People stop, start and isolate a field robot at its tail, and this panel holds the controls. It carries two emergency stop buttons with 30 mm heads, one start button and two lamps, all 22 mm panel units, and a battery isolator with an M32 thread and a 72 mm body. The panel closes an opening of 440 x 64 mm in a surface that slopes at 31°. Four M6 pillars end 17 mm above that surface, at ±232 and ±44 mm from the opening's middle. Around the opening lies a foam frame, 4 mm thick and 12 mm wide, whose outer edge is 31 mm outside it; it seals at 25 to 35% squeeze. A stop button must be easy to hit in a hurry, with gloves on, in rain. We build ten a year.

I fold the panel from 2 mm 5052 as a lid of 500 x 124 mm, with its rim 1 mm inside the foam's outer edge. It is 19 mm high and rests on the pillars. The rim stops 2.8 mm above the surface, which squeezes the foam by 30%. The corners are welded shut against water.

All the controls sit in one row, because the opening is only 64 mm high. The isolator takes the middle in a 32.3 mm hole. The stop buttons stand 100 mm to either side, so one is near whichever hand comes first, and 49 mm stay free between each head and the isolator's body. The start button is at one end, 92 mm from the nearest stop, so that a grab for the stop doesn't start the robot. The two lamps are at the other end, 42 mm apart. Their holes and the buttons' are 22.3 mm, the standard for 22 mm units.

The model, in build123d:

```python
"""Control panel."""

from math import radians, tan
from build123d import *

CLEAR = {3: 3.4, 4: 4.5, 5: 5.5, 6: 6.6, 8: 9, 10: 11, 12: 13.5}  # clearance holes
BEND_R = {2: 2, 3: 4, 5: 6.5}  # inner bend radius for each thickness
LID_T = 2
LID_SEAM = 0.35
SLOPE_COVER_H = 19
PANEL = (500, 124)
SCREW_INSET = 21
RIM_Z = 2.8
SWITCH_Y, STOP_YS, BUTTON_Y, LAMP_YS = 0, (-100, 100), 192, (-150, -192)  # both mushrooms stop it; the blue start button lies sunk in its collar
FLIP = Rot(180, 0, 0)


def grid(long, wide):
    return [(x * long / 2, y * wide / 2) for x, y in ((-1, -1), (1, -1), (1, 1), (-1, 1))]


def sides_of(points):
    return list(zip(points, [*points[1:], points[0]]))


def corner_turns(points):
    """The angle in radians by which an outline turns at each corner."""
    ways = [Vector(b) - Vector(a) for a, b in sides_of(points)]
    return [radians(ways[k - 1].get_angle(way)) for k, way in enumerate(ways)]


def inset(points, by):
    """A convex, anticlockwise outline, drawn in all round."""
    ways = [(Vector(b) - Vector(a)).normalized() for a, b in sides_of(points)]
    corners = [Vector(p) + (Vector(-way.Y, way.X) + way * tan(turn / 2)) * by for p, way, turn in zip(points, ways, corner_turns(points))]
    return [(c.X, c.Y) for c in corners]


def at_z(z):
    return Plane.XY.offset(z)


def setback(t, angle=90):
    """From the start of a bend to the sharp outer corner."""
    return (BEND_R[t] + t) * tan(radians(angle / 2))


class Panel:
    """One flat face of a sheet-metal piece. Its metal lies from z = 0 to t of its plane."""

    def __init__(self, plane, t, knee=None, half=0):
        self.plane, self.t, self.knee, self.half = plane, t, knee, half
        self.top = plane.offset(t)

    def flat(self, point):
        local = self.plane.to_local_coords(point) if isinstance(point, Vector) else Vector(point)
        return local.X, local.Y

    def point(self, x, y, z=0):
        return self.plane.from_local_coords((x, y, z))

    def across(self, y):
        """The plane square to the sheet, y from its root."""
        return Plane(self.point(0, y), z_dir=self.plane.y_dir)

    def on(self, points, lift=0):
        return [self.plane.location * Pos(*self.flat(p), self.t + lift) for p in points]

    def under(self, points):
        return [self.plane.location * Pos(*self.flat(p)) * FLIP for p in points]

    def bent(self, a, b, angle):
        """The flange beyond the edge a to b, which has the sheet on its left. A positive angle folds up."""
        a, b = self.point(*self.flat(a)), self.point(*self.flat(b))
        along, up, r = (a - b).normalized(), self.plane.z_dir, BEND_R[self.t]
        axis = Axis((a + b) / 2 + up * (self.t + r if angle > 0 else -r), along if angle > 0 else -along)
        turn = lambda v: v.rotate(Axis((0, 0, 0), axis.direction), abs(angle))
        plane = Plane(axis.position + turn((a + b) / 2 - axis.position), x_dir=along, z_dir=turn(up))
        return Panel(plane, self.t, ([a, b, b + up * self.t, a + up * self.t], abs(angle), axis), (a - b).length / 2)

    def bent_at(self, y, angle):
        return self.bent((self.half, y), (-self.half, y), angle)

    def bent_onto(self, face, angle):
        """The flange that this one needs to land on a face, and this one's length."""
        off = [face.to_local_coords(self.bent_at(y, angle).plane.origin).Z for y in (0, 1)]
        length = off[0] / (off[0] - off[1])
        return self.bent_at(length, angle), length

    def plate(self, outline):
        """Adds the panel and the bend at its root."""
        if self.knee:
            section, angle, axis = self.knee
            revolve(Face(Wire.make_polygon(section)), axis, angle)
        extrude(Face(Wire.make_polygon([self.point(*self.flat(p)) for p in outline])), self.t, dir=self.plane.z_dir)

    def flange(self, length, *beyond):
        """Adds a flange as wide as its bend; beyond gives the rest of its outline, if it isn't square."""
        self.plate([(-self.half, 0), (self.half, 0), *(beyond or [(self.half, length), (-self.half, length)])])

    def holes(self, d, points):
        with BuildSketch(self.plane) as holes:
            with Locations(*map(self.flat, points)):
                Circle(d / 2)
        extrude(holes.sketch, self.t, mode=Mode.SUBTRACT)

    def slots(self, long, wide, points, angle=0):
        with BuildSketch(self.plane) as slots:
            with Locations(*map(self.flat, points)):
                SlotOverall(long, wide, rotation=angle)
        extrude(slots.sketch, self.t, mode=Mode.SUBTRACT)

    def window(self, outline, r):
        with BuildSketch(self.plane) as window:
            Polygon(*outline, align=None)
            fillet(window.vertices(), r)
        extrude(window.sketch, self.t, mode=Mode.SUBTRACT)


def mitre(rim, end, wing):
    """Tapers one end of a rim's bend from the corner of the flat to the full wing, so that it closes on its neighbour."""
    _, angle, axis = rim.knee
    out, centre = rim.plane.x_dir * end, axis.position + rim.plane.x_dir * end * (rim.half - wing)
    radial = (rim.knee[0][0] + rim.knee[0][1]) / 2 - axis.position
    for share in (-0.25, 0, 0.25, 0.5, 0.75, 1, 1.25):
        way = radial.normalized().rotate(Axis((0, 0, 0), axis.direction), share * angle)
        corners = [centre + way * r + out * run for r, run in ((1, share * wing), (3 * rim.t + 2, share * wing), (3 * rim.t + 2, wing + 1), (1, wing + 1))]
        add(Face(Wire.make_polygon(corners)))
    loft(mode=Mode.SUBTRACT)


def pan(outline, height, t=LID_T, way=-1):
    """Adds a sheet with a flange on every side: a lid (way -1) that stands on its gasket, or a tray (way 1) that drains at its corners. Gives its flat."""
    base = Panel(at_z(height - t if way < 0 else 0), t)
    flat, deep = inset(outline, setback(t)), height - setback(t) - (RIM_Z if way < 0 else 0)
    base.plate(flat)
    wings = [BEND_R[t] * tan(turn / 2) - LID_SEAM if way < 0 else 0 for turn in corner_turns(flat)]
    for (a, b), (wing_a, wing_b) in zip(sides_of(flat), sides_of(wings)):
        along = (Vector(b) - Vector(a)).normalized()
        rim = base.bent(tuple(Vector(a) - along * wing_a)[:2], tuple(Vector(b) + along * wing_b)[:2], 90 * way)
        with BuildPart() as side:
            rim.flange(deep)
            if way < 0:  # a lid's corners close to a seam, which is TIG-welded and dressed; the bead is not drawn
                mitre(rim, 1, wing_a)
                mitre(rim, -1, wing_b)
        add(side.part)
    return base


PANEL_SCREWS = inset(grid(*PANEL), SCREW_INSET - 3)

with BuildPart() as panel:
    top = pan(grid(*PANEL), SLOPE_COVER_H)
    top.holes(CLEAR[6], PANEL_SCREWS)
    top.holes(22.3, [(-y, 0) for y in (*STOP_YS, BUTTON_Y, *LAMP_YS)])  # the 22 mm panel standard
    top.holes(32.3, [(-SWITCH_Y, 0)])

result = panel.part
```
